This rod joins a carburetor's throttle lever to its pump lever, both 2 mm thick with 2.7 mm eyes and their inner faces in one plane. From the throttle shaft's axis (x forward, z up, in mm), with the throttle 4° open, the lower eye is at (9.9, −1.0) and the upper at (−7.6, 73.0); the lower one circles the shaft through 80° and pushes up with 20 N. Inside the levers, the shaft's boss comes within 6.5 mm of their plane up to z 7, the castings above stay 9.5 mm away up to z 59 and, beside the rod, 7 mm from there up, and a cable stud's nut, 8 mm across and 5 mm high, sweeps past on the throttle lever at 39 mm radius. The engine plant needs 300,000 a year.

One bent wire can be rod and both pivots, so I use hard-drawn C45 wire of 2.4 mm, zinc plated, with 0.3 mm of play in the eyes. All bends have a 3 mm radius, so one tool makes them.

The rod runs inside the levers, its axis 2.5 mm from their plane, which clears the shaft's boss. There it would meet the cable's nut, so from about 20 to 46 mm along its length it is cranked 5 mm further in. That leaves 6.3 mm beside the lever for the 5 mm nut. 

The crank lies 8.5 mm from the levers' mid-planes: 20 N × 8.5 mm = 170 N·mm, or 125 MPa, which is low for this wire. Each end turns out through its eye and stands 2.9 mm beyond the lever, so that a push-on clip has a full wire diameter past it.

CAD program (CadQuery, mm):

```python
"""Pump rod, in its place on the carburetor: the throttle shaft's axis is at x = 0, z = 53.5, the levers' inner faces at y = 72.5."""

from math import cos, radians, sin
import cadquery as cq

Y = cq.Vector(0, 1, 0)


def polar(r, angle, about=(0, 0)):
    return about[0] + r * cos(radians(angle)), about[1] + r * sin(radians(angle))


THROTTLE = (0, 53.5)
PUMP_PIVOT = (18, 131)
FAST_IDLE = 4
WIRE_D = 2.4
STUB = 0.5 + WIRE_D  # a link's end stands so far beyond its lever: a diameter past the clip
LEVER_Y = 74.5
ROD_Y = 70
PUMP_CRANK, PUMP_ARM = (10, -10), (26, 190)


def xyz(at, y):
    return cq.Vector(at[0], y, at[1])


def link(points, d=WIRE_D, r=3):
    """Wire bent through its corner points."""
    path = cq.Wire.makePolygon(points).fillet(r)
    start = cq.Plane(origin=points[0], normal=points[1] - points[0])
    return cq.Workplane(start).circle(d / 2).sweep(path)


CRANK_PIN = polar(PUMP_CRANK[0], PUMP_CRANK[1] + FAST_IDLE, THROTTLE)
PUMP_PIN = polar(*PUMP_ARM, PUMP_PIVOT)

low, high = xyz(CRANK_PIN, ROD_Y), xyz(PUMP_PIN, ROD_Y)
crank = [low + (high - low) * share - Y * inward for share, inward in ((0.16, 0), (0.27, 5), (0.61, 5), (0.72, 0))]

result = link([xyz(CRANK_PIN, LEVER_Y + STUB), low, *crank, high, xyz(PUMP_PIN, LEVER_Y + STUB)])
```
